The piston of a small double-acting cylinder drives a gripper through a central rod.

Datum: the bore's floor, with the piston resting on it.

- Bore 20 mm H7, hard anodised and greased. It ends 10.5 mm above the floor, where it begins to widen to 21 mm; the piston's seal must stay below that.
- The upper stop is a flat 15 mm boss, 11.5 mm above the floor. Travel between the stops must be 6 mm.
- The rod is 7.96 mm in diameter. Its square lower end stands 4.3 mm above the floor and has an M3 thread 6.8 mm deep. The rod must stay central.
- Air at up to 8 bar acts on either side in turn, with no leak past the piston or along the rod's thread. Air must be able to get under the piston when it rests on the floor.
- The stops are hit metal on metal at every stroke, so moving mass should be low.
- Quantity: 2,000 a year.

The stops fix the height at 11.5 − 6 = 5.5 mm. Low mass favours aluminium. All surfaces are round, so it is turned from 6061 bar, with rim, groove and rod socket cut in one chucking to keep them concentric.

The rim is 19.9 mm in diameter, 0.1 mm under the bore, and 4.5 mm high. Its groove, 17 mm at the root and 2.2 mm wide, takes a four-lobed ring and leaves 1.15 mm of metal on each side. At the upper stop the groove's top edge is 4.35 + 6 = 10.35 mm above the floor, so the ring stays in the bore with 0.15 mm to spare.

Below the rim a 10 mm boss, 1 mm high, meets the floor, so air reaches the rest of the underside at once.

The rod sits in an 8 mm socket, 1.2 mm deep, and a countersunk M3 screw from below holds it. On the opening stroke at 8 bar this screw carries about 0.8 × 264 = 211 N. A 6 mm recess under the rod's end holds a small O-ring that seals the screw hole.

CAD program (OpenSCAD, mm):

```openscad
// Piston.

$fn = 96;

MOUTH = 0.3;  // chamfer at the socket's mouth and the rim's outer edges
STROKE = 6;  // of the piston, between its stops
BODY_H = 19;
BORE_FLOOR = 4;
SPIGOT_H = 3;
STOP_H = 0.5;
ORING_CORD = 1;
ORING_GLAND = 0.75;  // the O-ring under the rod's end is squeezed 25%
GUIDE_D = 8;  // H7, bore of the rod's socket
QUAD_GROOVE = 2.2;
PISTON_D = 19.9;
PISTON_RIM = 4.5;
PISTON_H = BODY_H - SPIGOT_H - STOP_H - BORE_FLOOR - STROKE;
PISTON_ROOT = 17;
BOSS_D = 10;  // lower stop, which lets the air under the rim
SOCKET_DEPTH = 1.2;  // pilots the rod
CENTRE_RING = 4;  // bore of the O-ring under the rod's end, which seals the screw's hole
PISTON_HOLE = 3.2;
PISTON_SINK = 0.1;
ISO10642_HEAD = 6.72;
CENTRE_RECESS = CENTRE_RING + 2 * ORING_CORD;
PISTON_SEAL_Z = PISTON_H - PISTON_RIM / 2;

r = PISTON_D / 2;
rim = PISTON_H - PISTON_RIM;
root = PISTON_ROOT / 2;
low = PISTON_SEAL_Z - QUAD_GROOVE / 2;
high = PISTON_SEAL_Z + QUAD_GROOVE / 2;
socket = PISTON_H - SOCKET_DEPTH;
cone = ISO10642_HEAD / 2 + PISTON_SINK;

module piston() {
    rotate_extrude()
        polygon([
            [cone, 0],
            [BOSS_D / 2, 0],
            [BOSS_D / 2 + rim, rim],
            [r - MOUTH, rim],
            [r, rim + MOUTH],
            [r, low],
            [root, low],
            [root, high],
            [r, high],
            [r, PISTON_H - MOUTH],
            [r - MOUTH, PISTON_H],
            [GUIDE_D / 2 + MOUTH, PISTON_H],
            [GUIDE_D / 2, PISTON_H - MOUTH],
            [GUIDE_D / 2, socket],
            [CENTRE_RECESS / 2, socket],
            [CENTRE_RECESS / 2, socket - ORING_GLAND],
            [PISTON_HOLE / 2, socket - ORING_GLAND],
            [PISTON_HOLE / 2, cone - PISTON_HOLE / 2],
        ]);
}

piston();
```
